Design the wrist strap of a right-hand sensing glove that many people use in turn.

Lengths count toward the forearm from a plane 74 mm behind the middle knuckle. Heights count from the knuckles' axis, positive toward the back of the hand.

- The glove's palm piece ends at 24 mm; the strap is sewn to it. The hand there is about 70 mm wide.
- A cable 5 mm thick passes under the strap along the back. Its centre is 13 mm high at 12 mm and rises to 27 mm high at 86 mm.
- A hook-tape tab closes the strap. It lies on its outside from the back, round the thumb's side, to 14 mm below the axis.
- Forearm length available: 10 to 80 mm.
- It must open fully and tighten on thin wrists without a ridge against the skin.
- Load: a hand's pull when closing.
- Needed: 3,000 a year.

The strap has to open fully, so it is a split band and not a closed ring. Its material is padded loop laminate, 3 mm thick. The padding spreads the pull on the skin, and the looped outside lets the hook tab grip at any place.

It runs from 10 to 68 mm, so it laps the palm piece by 14 mm for the seam and still covers the wrist. At mid length it measures 87 by 73 mm outside. Toward the forearm its back stands higher, because the cable rises there and must not be pressed into the wrist. That room lasts only while the strap is loose: inside it is 81 mm wide, on a hand of about 70 mm. Drawn tight, the strap alone would come down on the cable and press it into the skin as a 5 mm ridge. So the strap comes with a cloth tongue between cable and skin, a piece of its own. The program builds it as padded_tongue, beside the strap, which alone is the result; no strap goes onto a glove without its tongue. It is sewn to the glove's back from 8 to 14 mm, where that ends, and runs on to 72 mm. The designer of the glove's back is asked for that seam, which is sewn before the foam is glued on. The tongue's floor lifts the cable by 0.3 mm there. All along it, the tongue carries two strips of firm foam, one on each side of the cable, 6 mm thick, 15 mm wide and 7 mm apart, with their outer edges bevelled. Thin cloth sewn across both strips closes the channel, and the cable is threaded through before its plug is fitted. In an open channel the cable, which rises 11 mm under the strap, would lie above the strips while the strap is loose, and be dragged onto them as it tightens. The strips can't be sewn into the strap: it is held at the palm, so its back slides toward the thumb as it tightens and would carry them onto the cable.

The ends meet on the thumb's side with a 2 mm gap. The gap lies 4 mm below the axis, so the tab reaches 9 mm past its far edge. The inner edges of both ends are rounded to about 3 mm. When the strap is drawn tight, one end slides over the other and no edge digs in.

It is shaped round a wrist last with its ends against a rib, which sets the gap.

The part in build123d (millimetres):

```python
"""Sensor cuff, and the padded tongue that carries the cable under it. Z = 0 is the plane 74 mm behind the middle knuckle. Z points to the fingertips and Y to the palm,
so the brief's lengths and heights have the opposite sign here. It is drawn for a left hand, thumb toward +X, and mirrored at the end."""

import math
from build123d import *

CLOTH = 1.5  # stretch laminate
CUFF_CLOTH = 3
CUFF_GAP = 2
TAB = (-20, 14)  # the hook tape runs from this x on the back to this y on the thumb's side
# The tongue's underside (z, y) lies on the glove's back as far as that goes, then rises with the cable in the loose strap.
TONGUE = [(-72, -21.5), (-14, -10.5), (-8, -10.5)]
TONGUE_CLOTH, CHANNEL = 0.3, 7  # floor and cover; the width between the foam strips
FOAM, FOAM_BEVEL = (15, 6), (9, 4.5)  # width and thickness of a strip; width and drop of its outer edge's bevel
SENSOR_CUFF = [(-78, -37, 47, -35, 44, 4, 2.2, 2.2), (-40, -40, 47, -27, 45.6, 4, 2.2, 2.3), (-2, -47, 47, -19, 44.2, 4, 2.4, 2.4)]
SENSOR_CUFF_Z, SENSOR_CUFF_OPENS = (-68, -10), Pos(47, 4) * Rot(0, 0, 90)


def block(low, high):
    """A box between two corners."""
    return Solid.make_box(*(h - l for l, h in zip(low, high)), Plane(low))


def limb_section(row, inset):
    """A superellipse across the hand."""
    z, x0, x1, back, palm, mid, back_n, palm_n = row
    points = []
    for k in range(28):
        c, s = math.sin(2 * math.pi * k / 28), math.cos(2 * math.pi * k / 28)
        depth, n = (palm - mid, palm_n) if s > 0 else (mid - back, back_n)
        reach = (abs(c) ** n + abs(s) ** n) ** (-1 / n)
        points.append(((x0 + x1) / 2 + ((x1 - x0) / 2 - inset) * reach * c, mid + (depth - inset) * reach * s, z))
    return Face(Wire([Edge.make_spline(points, periodic=True, parameters=list(range(29)))]))


def limb(rows, inset=0):
    with BuildPart() as part:
        loft([limb_section(row, inset) for row in rows])
    return part.part


def cuff_gap(place):
    """Between the strap's ends, whose inner edges are rounded so that they slide over each other."""
    half, radius = CUFF_GAP / 2, CUFF_CLOTH + 0.2
    with BuildPart() as part:
        with BuildSketch(Plane(place * Pos(0, 0, -77))) as gap:
            Polygon((half, -8), (half, CUFF_CLOTH), (6, CUFF_CLOTH + 1), (6, 8), (-6, 8), (-6, CUFF_CLOTH + 1), (-half, CUFF_CLOTH), (-half, -8), align=None)
            fillet(gap.vertices().filter_by_position(Axis.Y, CUFF_CLOTH - 0.1, CUFF_CLOTH + 0.1), radius)
        extrude(amount=74)
    return part.part


def tongue():
    """Floor, two foam strips and cover, drawn as one solid round the cable's channel. It is alike for both hands."""
    inner, outer, top = CHANNEL / 2, CHANNEL / 2 + FOAM[0], FOAM[1] + 2 * TONGUE_CLOTH
    flat, edge = outer - FOAM_BEVEL[0], top - FOAM_BEVEL[1]
    pad = [(-outer, 0), (outer, 0), (outer, edge), (flat, top), (-flat, top), (-outer, edge)]
    channel = [(-inner, TONGUE_CLOTH), (inner, TONGUE_CLOTH), (inner, top - TONGUE_CLOTH), (-inner, top - TONGUE_CLOTH)]
    with BuildPart() as part:
        for outline, mode in ((pad, Mode.ADD), (channel, Mode.SUBTRACT)):
            loft([Face(Wire.make_polygon([(x, y - height, z) for x, height in outline])) for z, y in TONGUE], ruled=True, mode=mode)
    return part.part


rows = SENSOR_CUFF
ends = SENSOR_CUFF_Z
opens = SENSOR_CUFF_OPENS
right = True

tab = opens is None
with BuildPart() as part:
    add(limb(rows, -CLOTH if tab else 0))
    add(limb(rows, 0 if tab else CUFF_CLOTH), mode=Mode.SUBTRACT)
    add(block((TAB[0] if tab else -60, -60, ends[0]), (60, TAB[1] if tab else 60, ends[1])), mode=Mode.INTERSECT)
    if not tab:
        add(cuff_gap(opens), mode=Mode.SUBTRACT)
    if right:
        mirror(about=Plane.YZ, mode=Mode.REPLACE)

padded_tongue = tongue()  # made apart, and sewn to the glove's back, not to the strap
result = part.part
```
